In a collet chuck, the end of the tool's shank rests on an adjustable stop, which is the part wanted here. Taking the open collet's front face as zero and measuring rearward, the stop's face must set anywhere from 34 to 54 mm; the collet's tail lies at 34 and moves to 37.6 as its bore closes to 11 mm, and the chuck body offers an M16 x 2 internal thread from 49.7 to 90.5, reached from the front through an 18 mm bore. Setters turn it with a 5 mm hexagon key, through the collet or from behind through a pull stud drilled 6 mm. Shanks are 8 mm and up, coolant at 20 bar must flow past to the tool and can push on the stop with about 400 N, and 3,000 are used each year.

Length comes from the foremost setting. With its face at 34 mm, a 35 mm screw still has 17.8 mm of full thread in the body, more than its own diameter. At 54 mm its tail ends at 89, inside the thread.

The closing collet would hit a full-width screw, so the front 5 mm is a 7 mm spigot. A bore closed to 8 mm, on the thinnest shank, passes over it with 0.5 mm a side, and the shoulder stays 1.4 mm behind the collet's tail. A 10 mm spigot would suit only the 12–11 mm collet and larger ones. Smaller collets close to 10 mm or less and would strike its face, so with them the screw would have to stay at 37.6 mm or farther back, and would miss up to 3.6 mm of the range. The 7 mm spigot's wall is only 0.55 mm at the hexagon's corners, so the front socket is sunk to 10 mm: a key pushed home through the collet reaches 5 mm past the spigot into the full-width part.

A 5.2 mm hole runs right through for coolant. It is also the pilot for broaching a 5.1 mm hexagon at each end, 10 mm deep at the front and 7.5 mm at the rear, so the broach cuts only the corners. The sockets measure 5.9 mm across corners. The spigot's front edge is broken only 0.2 mm, so its face is 6.6 mm across, which leaves an 8 mm shank a ring at least 0.35 mm wide to rest on.

The screw is turned and threaded from 42CrMo4 bar, then hardened so the sockets resist the key, and blackened. Thread friction alone holds the setting, so the screw is brought up lightly against the tool once that is clamped.

CAD program (CadQuery, mm):

```python
"""Backup screw; its origin is on the face that the tool rests on, and Z runs rearward."""

import math

import cadquery as cq

BREAK = 0.2  # small, to leave the tool a ring around the socket
ROOT_R = 0.4  # at the spigot's root
SCREW_D = 16
SCREW_L = 35
SCREW_CHAMFER = 1.5
SPIGOT_D, SPIGOT_L = 7, 5  # the tail of a collet closed to 8 mm passes over it
SOCKET_AF, SOCKET_L, SOCKET_PILOT_D = 5.1, 7.5, 5.2  # for a 5 mm key
FRONT_SOCKET_L = 10  # takes the key past the thin spigot

bore, spigot, crest = SOCKET_PILOT_D / 2, SPIGOT_D / 2, SCREW_D / 2

# The sockets' pilot runs through and passes the coolant
screw = (
    cq.Workplane("XZ")
    .moveTo(bore, 0)
    .lineTo(spigot - BREAK, 0)
    .lineTo(spigot, BREAK)
    .lineTo(spigot, SPIGOT_L - ROOT_R)
    .tangentArcPoint((spigot + ROOT_R, SPIGOT_L), relative=False)
    .lineTo(crest - SCREW_CHAMFER, SPIGOT_L)
    .lineTo(crest, SPIGOT_L + SCREW_CHAMFER)
    .lineTo(crest, SCREW_L - SCREW_CHAMFER)
    .lineTo(crest - SCREW_CHAMFER, SCREW_L)
    .lineTo(bore, SCREW_L)
    .close()
    .revolve(360, (0, 0, 0), (0, 1, 0))
)

# A socket at each end: the key comes through the collet, or through a pull stud drilled 6
for z, depth in (0, FRONT_SOCKET_L), (SCREW_L - SOCKET_L, SOCKET_L):
    socket = (
        cq.Workplane("XY", origin=(0, 0, z))
        .polygon(6, SOCKET_AF / math.cos(math.pi / 6))
        .extrude(depth)
    )
    screw = screw.cut(socket)

result = screw
```
